At each corner of a robot track, something has to hold the buffer that catches the carriage if the control fails. That's your part: four per track, 480 a year, one design for all corners.

Heights are from the floor, sideways sizes from the beam's centreline. It is welded to the end of a hollow beam, 160 wide with walls of 6, that reaches from 20 to 100. On the beam lies a rail seat, 60 wide and 15 off centre, also welded to it. The buffer, or a post that carries it, has an M12 stud at height 222, 15 to the left or right depending on the corner, and pushes with 40 kN along the track. An end cover is screwed on with M6 at 72 and 246, on the centreline. On the beam's outer side the cover has a lip, bent back past the plate's edge, that leans in toward the floor: it leaves 85 from the centreline at height 70, but only 70 at height 22. The sloping cover overhead leaves 290 above the beam's middle and 270 above its outer side.

The buffer pushes well above the beam, so this is a cantilever. From the beam's top to the buffer is 122 mm, and 40 kN × 122 mm = 4.9 kNm. A plate 156 wide and 30 thick then has 210 MPa, without counting on the rail seat. Mild steel would leave little margin, so it is S355, flame-cut and then drilled and tapped.

The plate reaches from 22 to 262 above the floor, which keeps it under the sloping cover. It tapers to 122 at its foot, which keeps it clear of the cover's lip.

It is a little narrower than the beam, but a ledge of 2 on each side holds only a thin seam. The load is on the fillets across the beam's top and up both sides of the rail seat, 122 mm in all. About the plate's foot they are pulled with 40 kN × 200 mm / 78 mm = 103 kN, which is 200 MPa in a 6 mm fillet. On a mild steel beam about 208 is allowed, so these fillets must be full size and unbroken. At one corner the bar that carries the track's rack lies against the rail seat and ends 7 mm short of the plate. With the bar in place no torch reaches 46 mm of the fillets, and the other 76 mm would have 320 MPa, so there the plate must be welded on before the bar.

Two M12 threads, 15 to each side of the middle, go right through. Either can take the buffer, so one plate fits all four corners. The cover's M6 threads are blind, 12 deep.

The part in build123d (millimetres):

```python
"""Stop plate, lying flat: x is sideways from the beam's centreline, y is height above the floor, z runs outward from the beam's end."""

from dataclasses import dataclass, replace
from build123d import *

UP = (0, 0, 1)
COARSE = {3: 0.5, 4: 0.7, 5: 0.8, 6: 1, 8: 1.25, 10: 1.5, 12: 1.75, 16: 2, 20: 2.5, 24: 3}


@dataclass(frozen=True)
class Holes:
    """Like holes. points: their mouths; way: out of the metal; sink: a counterbore's diameter and depth."""
    points: list
    way: tuple
    d: float
    depth: float
    through: bool = False
    pitch: float = 0
    sink: tuple = (0, 0)
    reamed: bool = False

    @property
    def core(self):
        return round(self.d - self.pitch + 0.01, 1) if self.pitch else self.d

    @property
    def drilled(self):
        return self.depth if self.through else self.depth + 2 * self.pitch + self.reamed

    def at(self, place):
        way = (place * Pos(self.way)).position - place.position
        return replace(self, points=[tuple((place * Pos(p)).position) for p in self.points], way=tuple(way))

    def seats(self, lift=0):
        return [Plane(p, z_dir=self.way).offset(lift - self.sink[1]).location for p in self.points]


def grid(xs, ys, zs):
    return [(x, y, z) for x in xs for y in ys for z in zs]


def both(size, about=0):
    return about - size, about + size


def tapped(points, way, d, depth, through=False, pitch=0):
    return Holes(points, way, d, depth, through, pitch or COARSE[d])


BEAM_Y = 265
RAIL_Y = 280
STOP_FLANK, STOP_T, BUFFER_Z = [(61, 22), (78, 70), (78, 262, 10)], 30, 222
END_SCREW_Z = (72, 246)
STOP_THREADS = [tapped(grid(both(RAIL_Y - BEAM_Y), [BUFFER_Z], [STOP_T]), UP, 12, STOP_T, True),
                tapped(grid([0], END_SCREW_Z, [STOP_T]), UP, 6, 12)]


def outline(corners, plane=Plane.XY):
    """A sketch through corners (x, y) or (x, y, radius)."""
    with BuildSketch(plane) as sketch:
        Polygon(*[c[:2] for c in corners], align=None)
        for x, y, radius in (c for c in corners if any(c[2:])):
            fillet(sketch.vertices().sort_by_distance((x, y, 0))[0], radius)
    return sketch.sketch


def mirrored(flank):
    return [*flank, *((-c[0], *c[1:]) for c in reversed(flank))]


def ring(corners):
    with BuildPart() as part:
        revolve(outline(corners, Plane.XZ), Axis.Z)
    return part.part


def cut_round(holes, corners):
    tool = ring(corners)
    with Locations(*holes.seats(holes.sink[1])):
        add(tool, mode=Mode.SUBTRACT)


def drill(*sets):
    """Drilled, counterbored, reamed and tapped holes."""
    for holes in sets:
        r, core, (sink_d, sink_depth) = holes.d / 2, holes.core / 2, holes.sink
        mouth = [(sink_d / 2, 1), (sink_d / 2, -sink_depth), (r, -sink_depth)] if sink_d else [(r, 0)]
        if holes.pitch and not holes.through:
            end = [(r, -holes.depth), (core, -holes.depth), (core, -holes.drilled), (0, -holes.drilled)]
        else:
            end = [(r, -holes.drilled), (0, -holes.drilled)]
        cut_round(holes, [(0, mouth[0][1]), *mouth, *end])


with BuildPart() as part:
    extrude(outline(mirrored(STOP_FLANK)), STOP_T)
    drill(*STOP_THREADS)

result = part.part
```
